Inside a sensor's dry cup, a spring presses a piezo transducer onto its window. This part holds the spring at its working length, and that length must not depend on how hard the fitter tightens.

Datum is the cup's flat floor. The cup has an M22 × 1 internal thread from 1.6 to 7 mm above it; below the thread the wall narrows to about 20.8 mm. The transducer's backing is 17 mm across and stands up to 2.5 mm high at its rim, where the spring sits. The spring is 14 mm outside and must be held at 7.5 mm, where it pushes with 29 N. Two thin leads come up through its middle and need a way out. Keep below 13 mm, because cable splices lie above. The cup is later filled with gel and sees traces of acid vapour. Service must be able to unscrew the part. 4,000 a year.

To take torque out of the spring's length, the retainer is a cup that screws down until its mouth stops on the floor. Its roof then lies 10 mm up: 2.5 mm of backing plus 7.5 mm of spring.

PP resists the vapour and moulds well at 4,000 a year. Two jaws form the M22 × 1 thread, of which almost 4 mm engages, plenty for 29 N. The nose below it is 20.4 mm across, so it passes the unthreaded part of the wall and reaches the floor.

Inside, a 17.8 mm room clears the backing, then narrows to 14.6 mm to guide the spring. A 9.5 mm hole in the roof lets the leads out and the gel in. The roof is 2.5 mm thick, with a slot 2.5 mm wide and 1.5 mm deep for a driver. Overall height is 12.5 mm, below the splices.

The model, in build123d:

```python
"""Retainer. A slotted cup, M22 x 1: it stops on the dry cup's floor, z = 0, and its roof presses the spring onto the backing."""

from math import radians, tan
from build123d import *

DRAFT, BREAK = 0.75, 0.5  # degrees on mouldings; broken edges
SLOPE = tan(radians(DRAFT))
FINE_PITCH = 1
DOWN = (Align.CENTER, Align.CENTER, Align.MAX)
SEAT_Y = 55.5
FLOOR_Y = 56
DISC_T = 1
BACKING_D = 17
BACKING_RIM = 2
SPRING_D = 14
SPRING_L = 7.5
RETAINER_D, RETAINER_H, RETAINER_SHOULDER, RETAINER_BORE, RUN_OUT = 22, 12.5, 8.5, 9.5, 1.6
RETAINER_CORE, RETAINER_NOSE = RETAINER_D - FINE_PITCH, RUN_OUT + 1.5 * FINE_PITCH
SPRING_Y = SEAT_Y + DISC_T + BACKING_RIM
ROOF = SPRING_Y + SPRING_L - FLOOR_Y


def turned(points, axis=Axis.Z, mode=Mode.ADD):
    """Revolves an outline of (radius, place along the axis) into the part that is being built."""
    with BuildSketch(Plane.XZ if axis == Axis.Z else Plane.XY) as outline:
        Polygon(*points, align=None)
    revolve(outline.sketch, axis, mode=mode)


room, pocket, nose, step = BACKING_D / 2 + 0.4, SPRING_D / 2 + 0.3, RETAINER_CORE / 2 - 0.3, RETAINER_NOSE + 1
with BuildPart() as retainer:
    turned([(room + SLOPE * step, 0), (nose, 0), (nose, RETAINER_NOSE - 0.8), (RETAINER_D / 2, RETAINER_NOSE),
            (RETAINER_D / 2, RETAINER_SHOULDER), (pocket + 2.2, RETAINER_SHOULDER), (pocket + 2, RETAINER_H),
            (RETAINER_BORE / 2 + BREAK, RETAINER_H), (RETAINER_BORE / 2, ROOF), (pocket, ROOF),
            (pocket + 0.1, step + 3), (room, step)])
    with Locations((0, 0, RETAINER_H)):
        Box(RETAINER_D, 2.5, 1.5, align=DOWN, mode=Mode.SUBTRACT)

result = retainer.part
```
